- This cover closes a micro servo's gear train and carries its mounting tabs. 60,000 are needed a year.
- Datum: centre of the joint face, Z up, all axes at y 0.
- Mounting face at z 2.1. Holes of 4.1 mm at x ±13.9, open outward by 2.5 mm slots. Below it, the body enters a 23 x 12 mm opening.
- Output at x -5.5: wheel 9.57 mm across, up to z 6.3. Ball bearing 5 x 8 x 2 mm from z 7.4, loaded with 61 N. A 4.99 mm neck leaves upward.
- Gear pin at x 0.5: 1.2 mm, ending between z 8.2 and 9.2, 36 N. On it turn a 9.57 mm wheel up to z 4.0 and a 3.51 mm pinion up to z 6.45.
- A lug on the output, 4.75 mm radius, 20 degrees wide, z 6.15 to 7.15, points to -X. It must stop after 96 degrees each way, at 0.20 N m.
- Four 1.2 mm screws arrive from below at (±9.9, ±4.4), reaching z 3.9.
- The middle case's deck, 20.6 x 9.6 mm and notched round the screws, stands up to z 0.5 inside the walls. It locates the cover, with 0.05 mm play a side.
- A label of 5.2 x 9.0 x 0.15 mm lies flush in the roof at x 7.4.

Bearing seat and pin hole set the last mesh, so both belong in this one moulding. PA6-GF30 gives the stiffness at low mass.

The mould parts under the tabs. Above them a turret 11.4 mm across houses the output, and a smaller cored lobe holds the pin. The bearing is pressed into a 7.98 mm seat with a lead-in, up to a shoulder that is relieved for the inner ring.

The gear room is eased to 9.9 mm round both wheels; after draft, about 0.11 mm stays at the output's tips. The pin's blind hole is 2.95 mm deep, which accepts its length tolerance.

The lug runs in a track whose two ends are flat shoulders. They meet it over about 0.69 x 0.70 mm, so 0.20 N m at 4.4 mm gives 94 MPa. That is high for moist nylon and needs a test. Screws form their own thread in 0.95 mm pilots.

The part in FreeCAD (millimetres):

```python
"""Top cover. Origin: the middle of the joint face, which lies on the middle case. Z_ sizes count from a level 16.1 below it."""

import math
import FreeCAD as App
import Part
from FreeCAD import Vector

LENGTH, WIDTH, CORNER_R = 22.5, 11.5, 1.0
WALL, INSIDE_R = 0.9, 0.2
DRAFT, BOSS_DRAFT = 0.5, 1.0
EDGE_R = 0.3
SMALL_R = 0.15
Z_HIGH_SEAM = 16.1
Z_TAB, Z_ROOF, Z_LOBE, Z_TURRET = 18.2, 21.8, 24.8, 25.0
Z_BRIDGE = 25.8
Z_RING = 26.2
Z_BOSS = 26.3
SLOPE = math.tan(math.radians(DRAFT))
TAB_SPAN, TAB_WIDTH, TAB_T = 31.6, 11.3, 1.7
MOUNT_PITCH, MOUNT_D, MOUNT_SLOT = 27.8, 4.1, 2.5  # micro servo bay, 23 x 12
RIB_SPAN, RIB_W, RIB_H = 26.7, 1.6, 0.8
TURRET_D, RING_D, LOBE_D, BOSS_D, BRIDGE_W, SHAFT_HOLE_D = 11.4, 9.3, 5.8, 2.4, 2.2, 5.2
LABEL_X, LABEL_L, LABEL_W, LABEL_R, LABEL_T, LABEL_MARGIN = 7.4, 5.2, 9.0, 0.7, 0.15, 0.1
SCREW_X = 9.9
SCREW_Y = 4.4
PILOT_D = 0.95
PILOT_DEPTH = 4.5
POST_R = 1.55
LIP_PLAY = 0.05
LEAD_IN = 0.15
Z_CEILING = 20.8
Z_LOBE_CEILING = 24.0
Z_WELL = 16.4
GEAR_ROOM_D = 9.9
PINION_ROOM_D = 4.3
SEAT_WALL = 0.7

MODULE = 0.3
PINION_TEETH, WHEEL_TEETH = 9, 31
OUTPUT_X = -5.5
PIN_X = OUTPUT_X + MODULE * (PINION_TEETH + WHEEL_TEETH) / 2
FIRST_FACE, SECOND_FACE, THIRD_FACE, OUTPUT_FACE = 0.6, 0.7, 1.3, 2.0
PIN_FLOAT, GEAR_2_FLOAT, OUTPUT_FLOAT, FACE_GAP = 0.2, 0.1, 0.15, 0.15
Z_GEAR_1 = Z_WELL + FACE_GAP
Z_GEAR_2 = Z_GEAR_1 + FIRST_FACE + PIN_FLOAT + FACE_GAP
Z_GEAR_3 = Z_GEAR_2 + SECOND_FACE + GEAR_2_FLOAT + OUTPUT_FLOAT + FACE_GAP
Z_OUTPUT = Z_GEAR_3 + THIRD_FACE + PIN_FLOAT + FACE_GAP
Z_GEAR_ROOM = Z_OUTPUT + OUTPUT_FACE + OUTPUT_FLOAT + FACE_GAP
PRESS = 0.02
SLIP = 0.02
PIN_D = 1.2
PIN_L = 12.0
Z_PIN = 12.8
Z_PIN_ROOM = Z_PIN + PIN_L + 0.7  # ISO 2338 lets the pin be 0.5 longer
BEARING_D = 8.0
BEARING_W = 2.0
Z_BEARING = 23.5
RELIEF_D = 6.8
RELIEF_H = 0.1
ENTRY_L, SEAT_MOUTH = 0.3, 0.06
STOP_AT = 96
STOP_HALF_ANGLE = 10
SCREWS = [(x, y) for x in (-SCREW_X, SCREW_X) for y in (-SCREW_Y, SCREW_Y)]


def at(z):
    """The height of a Z_ size above the joint face."""
    return z - Z_HIGH_SEAM


# An outline is a counterclockwise list of arcs (x, y, radius, start, end), joined by tangent lines.
# The angles are those of the outward normal; a hollow arc has a negative radius.


def all_round(arcs):
    """The outline whose +X +Y quarter has these arcs."""
    half = arcs + [(-x, y, r, 180 - end, 180 - start) for x, y, r, start, end in reversed(arcs)]
    return half + [(-x, -y, r, start + 180, end + 180) for x, y, r, start, end in half]


def rounded_rectangle(length, width, radius):
    return all_round([(length / 2 - radius, width / 2 - radius, radius, 0, 90)])


def slot(spacing, width):
    return [(spacing / 2, 0, width / 2, -90, 90), (-spacing / 2, 0, width / 2, 90, 270)]


def room_outline():
    """The inside of the case, between its walls and the four screw posts."""
    x, y = LENGTH / 2 - WALL, WIDTH / 2 - WALL
    return all_round([
        (x - EDGE_R, SCREW_Y - POST_R - EDGE_R, EDGE_R, 0, 90),
        (SCREW_X, SCREW_Y, -POST_R, 90, 0),
        (SCREW_X - POST_R - EDGE_R, y - EDGE_R, EDGE_R, 0, 90),
    ])


def on_arc(x, y, radius, angle, z):
    a = math.radians(angle)
    return Vector(x + radius * math.cos(a), y + radius * math.sin(a), z)


def round_end(solid, z, radius):
    """Rounds the edges that lie at height z."""
    return solid.makeFillet(radius, [e for e in solid.Edges if abs(e.CenterOfMass.z - z) < 1e-5])


def drafted(outline, z, height, angle=DRAFT, edge_r=0.0):
    """A prism that narrows away from height z, up or down; edge_r rounds the edge of its far end."""
    inset = abs(height) * math.tan(math.radians(angle))
    near, far, faces = [], [], []
    for arc, following in zip(outline, outline[1:] + outline[:1]):
        x, y, r, start, end = arc
        next_x, next_y, next_r, next_start, _ = following
        flat = []
        for edges, edge_z, shift in ((near, z, 0.0), (far, z + height, inset)):
            a, b, c = [on_arc(x, y, r - shift, t, edge_z) for t in (start, (start + end) / 2, end)]
            d = on_arc(next_x, next_y, next_r - shift, next_start, edge_z)
            edges.append(Part.Arc(a, b, c).toShape())
            edges.append(Part.LineSegment(c, d).toShape())
            flat.append((c, d))
        (c, d), (far_c, far_d) = flat
        faces.append(Part.Face(Part.makePolygon([c, d, far_d, far_c, c])))
        first = min(start, end)
        slant = Part.LineSegment(on_arc(x, y, r, first, z), on_arc(x, y, r - inset, first, z + height)).toShape()
        faces.append(slant.revolve(Vector(x, y, 0), Vector(0, 0, 1), abs(end - start)))
    faces += [Part.Face(Part.Wire(near)), Part.Face(Part.Wire(far))]
    prism = Part.makeSolid(Part.Shell(faces))
    return round_end(prism, z + height, edge_r) if edge_r else prism


def drafted_round(x, radius, z, height, angle=DRAFT, edge_r=0.0):
    """The same from a circle, centred at x."""
    far_radius = radius - height * math.tan(math.radians(angle))
    cone = Part.makeCone(radius, far_radius, height, Vector(x, 0, z))
    return round_end(cone, z + height, edge_r) if edge_r else cone


def countersunk(x, y, z, radius, sink_radius, depth, angle):
    """The cutter of a countersunk blind hole that goes up from height z."""
    mouth = Vector(x, y, z)
    sink = Part.makeCone(sink_radius, 0, sink_radius / math.tan(math.radians(angle / 2)), mouth)
    return Part.makeCylinder(radius, depth, mouth).fuse(sink)


reach, z_turret_foot = PIN_X - OUTPUT_X, Z_ROOF - EDGE_R
midway = Vector((OUTPUT_X + PIN_X) / 2, 0, 0)
narrowing = (Z_GEAR_ROOM - Z_HIGH_SEAM) * SLOPE

# Body, tabs with their slotted eyes, and ribs; the mould parts under the tabs
case_outline = rounded_rectangle(LENGTH, WIDTH, CORNER_R)
cover = drafted(case_outline, at(Z_TAB), Z_ROOF - Z_TAB, edge_r=EDGE_R)
pieces = [drafted(case_outline, at(Z_TAB), Z_HIGH_SEAM - Z_TAB)]

tabs = drafted(rounded_rectangle(TAB_SPAN, TAB_WIDTH, CORNER_R), at(Z_TAB), TAB_T, BOSS_DRAFT)
eye = drafted_round(MOUNT_PITCH / 2, MOUNT_D / 2, at(Z_TAB), TAB_T, -BOSS_DRAFT)
low, high = MOUNT_SLOT / 2, MOUNT_SLOT / 2 + TAB_T * math.tan(math.radians(BOSS_DRAFT))
eye_slot = Part.Face(Part.makePolygon([
    Vector(MOUNT_PITCH / 2, -low, at(Z_TAB)),
    Vector(MOUNT_PITCH / 2, low, at(Z_TAB)),
    Vector(MOUNT_PITCH / 2, high, at(Z_TAB) + TAB_T),
    Vector(MOUNT_PITCH / 2, -high, at(Z_TAB) + TAB_T),
    Vector(MOUNT_PITCH / 2, -low, at(Z_TAB)),
])).extrude(Vector(MOUNT_D, 0, 0))
for cutter in (eye, eye_slot):
    tabs = tabs.cut(cutter).cut(cutter.mirror(Vector(0, 0, 0), Vector(1, 0, 0)))
pieces.append(round_end(tabs.removeSplitter(), at(Z_TAB) + TAB_T, SMALL_R))

rib = drafted(slot(RIB_SPAN - RIB_W, RIB_W), at(Z_TAB), TAB_T + RIB_H, BOSS_DRAFT, SMALL_R)
pieces += [rib.translated(Vector(0, side * (TAB_WIDTH - RIB_W) / 2, 0)) for side in (-1, 1)]

# Turret with the bearing's ring, lobe with the pin's boss, and the bridge between them
pieces.append(drafted_round(OUTPUT_X, TURRET_D / 2, at(z_turret_foot), Z_TURRET - z_turret_foot, DRAFT, SMALL_R))
pieces.append(drafted_round(OUTPUT_X, RING_D / 2, at(Z_TURRET), Z_RING - Z_TURRET, BOSS_DRAFT, SMALL_R))
pieces.append(drafted(slot(reach, LOBE_D), at(Z_ROOF), Z_LOBE - Z_ROOF, BOSS_DRAFT, SMALL_R).translated(midway))
bridge_ends = []
for z, inset in ((Z_LOBE, 0.0), (Z_BRIDGE, (Z_BRIDGE - Z_LOBE) * math.tan(math.radians(BOSS_DRAFT)))):
    x0, x1, y = OUTPUT_X + inset, PIN_X - inset, BRIDGE_W / 2 - inset
    bridge_ends.append(Part.makePolygon([Vector(px, py, at(z)) for px, py in ((x0, -y), (x1, -y), (x1, y), (x0, y), (x0, -y))]))
pieces.append(round_end(Part.makeLoft(bridge_ends, True, True), at(Z_BRIDGE), SMALL_R))
pieces.append(drafted_round(PIN_X, BOSS_D / 2, at(Z_LOBE), Z_BOSS - Z_LOBE, BOSS_DRAFT, SMALL_R))
for piece in pieces:
    cover = cover.fuse(piece).removeSplitter()

# The label's recess
label = rounded_rectangle(LABEL_L + 2 * LABEL_MARGIN, LABEL_W + 2 * LABEL_MARGIN, LABEL_R + LABEL_MARGIN)
cutters = [drafted(label, at(Z_ROOF), -LABEL_T, 0).translated(Vector(LABEL_X, 0, 0))]

# Gear room, eased round the wheels; the lobe is cored out round a boss that holds the pin just above the last mesh
cutters.append(drafted(room_outline(), 0, at(Z_CEILING), edge_r=INSIDE_R))
cutters.append(drafted_round(PIN_X, GEAR_ROOM_D / 2, 0, at(Z_CEILING), edge_r=INSIDE_R))
cutters.append(drafted_round(OUTPUT_X, GEAR_ROOM_D / 2, 0, at(Z_GEAR_ROOM)))
cutters.append(drafted_round(PIN_X, PINION_ROOM_D / 2, 0, at(Z_GEAR_ROOM)))
lobe_h = Z_LOBE_CEILING - Z_GEAR_ROOM
lobe_room = drafted_round(PIN_X, PINION_ROOM_D / 2 - narrowing, at(Z_GEAR_ROOM), lobe_h)
lobe_room = lobe_room.cut(drafted_round(OUTPUT_X, BEARING_D / 2 + SEAT_WALL, at(Z_GEAR_ROOM), lobe_h, -DRAFT))
lobe_room = lobe_room.cut(drafted(slot(reach, BOSS_D), at(Z_GEAR_ROOM), lobe_h, -DRAFT).translated(midway))
cutters.append(lobe_room.removeSplitter())

# Track of the output's stop lug; its two ends are the stops, which the lug meets face to face
track_r, track_h = GEAR_ROOM_D / 2 - narrowing, Z_BEARING + LIP_PLAY - Z_GEAR_ROOM
stop_angle = 180 - STOP_AT - STOP_HALF_ANGLE
apex = Vector(OUTPUT_X, 0, at(Z_GEAR_ROOM))
stops = Part.Face(Part.makePolygon([
    apex,
    on_arc(OUTPUT_X, 0, 5 * track_r, -stop_angle, at(Z_GEAR_ROOM)),
    on_arc(OUTPUT_X, 0, 5 * track_r, stop_angle, at(Z_GEAR_ROOM)),
    apex,
])).extrude(Vector(-track_h * SLOPE / math.sin(math.radians(stop_angle)), 0, track_h))
cutters.append(drafted_round(OUTPUT_X, track_r, at(Z_GEAR_ROOM), track_h).cut(stops))

# Bearing seat with its lead-in, relief for the inner ring, and the shaft's hole
seat, shoulder = (BEARING_D - PRESS) / 2, Z_BEARING + BEARING_W
profile = [
    (0, Z_GEAR_ROOM), (seat + SEAT_MOUTH + SLIP, Z_GEAR_ROOM), (seat + SEAT_MOUTH, Z_BEARING), (seat, Z_BEARING + ENTRY_L), (seat, shoulder),
    (RELIEF_D / 2, shoulder), (RELIEF_D / 2, shoulder + RELIEF_H), (SHAFT_HOLE_D / 2, shoulder + RELIEF_H),
    (SHAFT_HOLE_D / 2, Z_RING), (0, Z_RING), (0, Z_GEAR_ROOM),
]
bearing_seat = Part.Face(Part.makePolygon([Vector(OUTPUT_X + r, 0, at(z)) for r, z in profile]))
cutters.append(bearing_seat.revolve(Vector(OUTPUT_X, 0, 0), Vector(0, 0, 1), 360))

# Blind holes for the gear pin and the case screws
cutters.append(countersunk(PIN_X, 0, at(Z_GEAR_ROOM), (PIN_D + SLIP) / 2, PIN_D / 2 + LEAD_IN, Z_PIN_ROOM - Z_GEAR_ROOM, 90))
cutters += [countersunk(x, y, 0, PILOT_D / 2, PILOT_D / 2 + LEAD_IN, PILOT_DEPTH, 60) for x, y in SCREWS]
for cutter in cutters:
    cover = cover.cut(cutter).removeSplitter()

result = cover
Part.show(result)
```
